- The fixed axle on which an idler gear turns in a camera head's pan drive.
- Datum: the floor of the gear room, the outer face of an aluminium cheek 9 mm thick. The cheek must not be pierced, as its far side is wet.
- Gear: brass, 12 mm bore, 4 mm thick, to run from 1 to 5 mm above the floor.
- Cover: its ceiling is 8.5 mm above the floor.
- Load: gears on opposite sides both push the idler the same way, 56 N each at peak, so 111 N on the stud.
- Speed about 5 rpm, back and forth; greased.
- The gear must come off for service.
- 120 a year.

A ball bearing is not needed at 5 rpm. The brass gear runs straight on a stainless journal of 11.94 mm, with 0.06 mm of play. The pressure is 111 / (12 × 4) = 2.3 MPa.

The foot is 6 mm thick and 6 mm long, 0.03 mm oversize for a press fit, so it ends inside the 9 mm cheek. The load acts 3 mm above the floor and bends the foot with 333 N mm, or 16 MPa.

A 15 mm collar, just under 1 mm thick, stops the press at the right depth and lifts the gear off the floor. Above the gear a groove of 8 mm floor diameter takes an E-clip, with about 0.2 mm of end play. The stud ends 8.1 mm up, 0.4 mm under the cover.

It is turned and parted off from bar, and the foot is finished in a collet.

The part in CadQuery (millimetres):

```python
"""Gear stud. z is measured from the camera head's axis: the gear room's floor is at z = 40, and the foot points down from it."""

import cadquery as cq

PRESS = 0.03
PIN_CLIP = (8, 16, 1)
HEAD_GEAR_T = 4
TRAIN_FLOOR = 40
TRAIN_Z = 41
TRAIN_ROOF = 48.5
TRUNNION_D = 12
STUD_FOOT = 6


def groove(r, floor, start, width):
    """A groove's four corners in a profile; a negative width runs toward lower stations."""
    return [(r, start), (floor, start), (floor, start + width), (r, start + width)]


STUD_CLIP_AT = TRAIN_Z + HEAD_GEAR_T + 0.1
STUD_PROFILE = [
    (0, TRAIN_FLOOR - 6),
    ((STUD_FOOT + PRESS) / 2, TRAIN_FLOOR - 6),
    ((STUD_FOOT + PRESS) / 2, TRAIN_FLOOR),
    (7.5, TRAIN_FLOOR),
    (7.5, TRAIN_Z - 0.05),
    (TRUNNION_D / 2 - 0.03, TRAIN_Z - 0.05),
    *groove(TRUNNION_D / 2 - 0.03, PIN_CLIP[0] / 2, STUD_CLIP_AT, PIN_CLIP[2] + 0.1),
    (TRUNNION_D / 2 - 0.03, TRAIN_ROOF - 0.4),
    (0, TRAIN_ROOF - 0.4),
]

result = (
    cq.Workplane("XZ")
    .polyline(STUD_PROFILE)
    .close()
    .revolve(360, (0, 0), (0, 1))
    .faces("<Z")
    .edges()
    .chamfer(0.4)
    .faces(">Z")
    .edges()
    .chamfer(0.3)
)
```
